- Keeps the solder points under a toy drone's board away from its 3.7 V pouch cell, which may swell.
- Measured from the craft's middle (x sideways, y to the tail) and the floor (z).
- Lies on a deck at z 16.0; a lock's foot is screwed down above it at z 16.1.
- Cell below: 18 wide, y -16.5 to 15.5. A deck beam already covers it from y -15.4 to -10.
- Board above: ends at y 5.9.
- Deck pegs: 1.8 across, at x ±6, y -0.7.
- Posts to avoid: 3 across at x ±11.2, y -5.8; 3.1 across at x ±6.5, y 7.7. A socket opening starts at x 12.
- The lock's leaf bends down through the deck behind y 1: 17 wide there, 6 wide at y 6.8.
- Yearly need: 100,000.

The gap under the lock's foot is 0.1 mm, so the film is 0.1 mm thick and the foot clamps it without adhesive. PET insulates and resists punctures at that thickness, and one stroke of a steel-rule die cuts the outline and both holes.

It measures 22.8 x 15.4 mm. The front edge, at y -9.6, starts just behind the deck beam. The front part is 18.4 mm wide, which covers the cell and passes the nearer posts by 0.5 mm. Behind them it widens to 22.8 mm, short of the socket opening.

At the rear the middle is cut away, so the leaf can bend down; two lobes beside it carry on to y 5.8, almost to the board's end. The 3 mm holes are loose on the 1.8 mm pegs, because the film needs no exact place and is quick to lay by hand. Corners are rounded by 0.8 mm.

The part in build123d (millimetres):

```python
"""Insulating film. x and y as in the brief; z 0 is its underside, on the deck at z 16.0."""

from build123d import *

PEG = (6, -0.7)
FILM_T, FILM_HOLE, FILM_CORNER_R = 0.1, 3, 0.8
FILM = [(9.2, -9.6), (9.2, -4.4), (11.4, -3), (11.4, 5.8), (5.4, 5.8), (8.9, 1.2)]


def both_sides(half):
    return [*half, *((-x, y) for x, y in reversed(half))]


with BuildPart() as film:
    with BuildSketch():
        Polygon(*both_sides(FILM), align=None)
        fillet(vertices(), FILM_CORNER_R)
        with Locations(PEG, (-PEG[0], PEG[1])):
            Circle(FILM_HOLE / 2, mode=Mode.SUBTRACT)
    extrude(amount=FILM_T)

result = film.part
```
